Design the link between the pitman arm and a front wheel's steering arm on a small field robot. The two ball centres are 256 mm apart. Each ball sits in a bought rod end, its stud pointing up, with a male M10 shank threaded from 23 to 53 mm from the ball's centre, with a lock nut 5 mm thick. The steering motor can pull or push with 1.7 kN at full lock. A frame tube crosses 34 mm below the line of the balls. The length must be adjustable by a few millimetres to set the wheels parallel. Wet soil is thrown at it, and ten are needed a year.

With male rod ends at both sides, the link is a plain bar with a thread in each end. I saw it from 16 mm bright round bar, 186 mm long, so its ends lie 35 mm from the ball centres.

The diameter comes from the threads: 16 mm leaves 3 mm of steel round an M10. That section carries 1,700 N / 122 mm² ≈ 14 MPa. Buckling is remote: Euler's formula gives about 100 kN for a 16 mm bar over 256 mm, which is past the steel's yield. Mild steel of 235 MPa yields first, at 235 MPa x 122 mm² ≈ 29 kN in the threaded ends, still about 17 times the load.

Each shank enters 18 mm. The threads are 24 mm deep, so a rod end can go 6 mm further in, and the lock nut has free thread to follow it. Both threads are right-handed, which keeps the tapping simple. The price is that one ball must come off to change the length, and only in whole turns of 1.5 mm, as both studs must point up. Zinc plating keeps the bar from rusting.

The part in build123d (millimetres):

```python
"""Tie rod. It stands along z, with one end at z = 0; the ball centres lie 35 mm beyond its ends."""

from build123d import *

BALL_X = 278
PITMAN_X = 22
ROD_END_L, TIE_ROD_D = 35, 16
TIE_ROD_L = BALL_X - PITMAN_X - 2 * ROD_END_L
CUT = Mode.SUBTRACT
UP = (Align.CENTER, Align.CENTER, Align.MIN)
PITCH = {2.5: 0.45, 3: 0.5, 4: 0.7, 5: 0.8, 6: 1, 8: 1.25, 10: 1.5, 12: 1.75, 20: 1.5, 22: 1.5}
FLIP = Rot(180, 0, 0)


def rod(d, z0, z1, mode=Mode.ADD, at=(Pos(),)):
    """A cylinder along the z of each place."""
    with Locations(*[place * Pos(0, 0, z0) for place in at]):
        Cylinder(d / 2, z1 - z0, align=UP, mode=mode)


def holes(places, d, depth):
    rod(d, -depth, 0, CUT, places)


def tapped(places, d, depth):
    """Blind threads, with the tap drill's run-on."""
    holes(places, d, depth)
    holes(places, d - PITCH[d], depth + 3 * PITCH[d])


with BuildPart() as tie:
    rod(TIE_ROD_D, 0, TIE_ROD_L)
    tapped([FLIP, Pos(0, 0, TIE_ROD_L)], 10, 24)

result = tie.part
```
